Job: pass the rotor's lift from the mast's gear sleeve into the bearing above it, and keep the freewheeling main gear from climbing. The product is an unmanned spraying helicopter with a 15 mm steel mast turning at 1,350 rpm.

The datum is the sleeve's upper end, 20 mm across, which turns with the mast. The bearing's lower face is 11.7 mm above it; only its inner ring may be touched, and that is 19.1 mm across. Around the sleeve, 0.3 mm below the datum, is the upper end of a roller clutch, 25 mm inside and 32 mm outside. It sits in a hub that turns at another speed when the motor stops. Keep that 0.3 mm as its end play, and stay off the hub.

Lift is 300 N in hover and about 400 N at full power. The piece must stay put on the mast when the tower above is taken off. 300 a year.

Lift goes straight through this ring from sleeve to bearing, so it works in compression and needs no grip on the mast to carry it. I turn it from 6061, bored 15 mm and 11.7 mm long, to fill the space exactly.

The top millimetre is a nose of 19 mm, which touches the inner ring alone. At 400 N its end face, about 75 mm² inside the chamfers, sees under 6 MPa. The body is 29 mm across: wide enough to reach over the clutch's edge at 25 mm and hold it down, yet inside the hub, which starts at 32.

Two M4 set screws at right angles, 5 mm up, keep the collar in place during service. The wall is 7 mm thick, so screws 6 mm long disappear in it and nothing sticks out to catch a lead.

The model, in FreeCAD:

```python
"""Mast collar."""

import FreeCAD as App
import Part
from FreeCAD import Vector

TAIL_GEAR_Z = 343
TAIL_GEAR_FACE = 6
CLUTCH = (20, 32, 30)
CLUTCH_WASHER, CLUTCH_FLOAT = (42, 25, 1), 0.3  # AS2542 under the hub, and the hub's end play when it overruns
CLUTCH_Z = TAIL_GEAR_Z + TAIL_GEAR_FACE + CLUTCH_WASHER[2]
COLLAR_Z, COLLAR_D, COLLAR_SCREW = CLUTCH_Z + CLUTCH[2] + CLUTCH_FLOAT, 29, 5
MAST_D = 15
DECK_Z = 392
X = Vector(1, 0, 0)
Y = Vector(0, 1, 0)
Z = Vector(0, 0, 1)

height = DECK_Z - COLLAR_Z
shoulder = height - 1
outer_r, step_r, bore_r = COLLAR_D / 2, 19 / 2, MAST_D / 2
edge = 0.3

# Half section of the turned piece, with its edges chamfered
points = [
    Vector(bore_r + edge, 0, 0),
    Vector(outer_r - edge, 0, 0),
    Vector(outer_r, 0, edge),
    Vector(outer_r, 0, shoulder - edge),
    Vector(outer_r - edge, 0, shoulder),
    Vector(step_r, 0, shoulder),
    Vector(step_r, 0, height - edge),
    Vector(step_r - edge, 0, height),
    Vector(bore_r + edge, 0, height),
    Vector(bore_r, 0, height - edge),
    Vector(bore_r, 0, edge),
]
section = Part.Face(Part.makePolygon(points + points[:1]))
collar = section.revolve(Vector(0, 0, 0), Z, 360)

# Screw holes, from the axis outwards
for way in (X, Y):
    collar = collar.cut(Part.makeCylinder(4 / 2, COLLAR_D, Vector(0, 0, COLLAR_SCREW), way))

result = collar
Part.show(result)
```
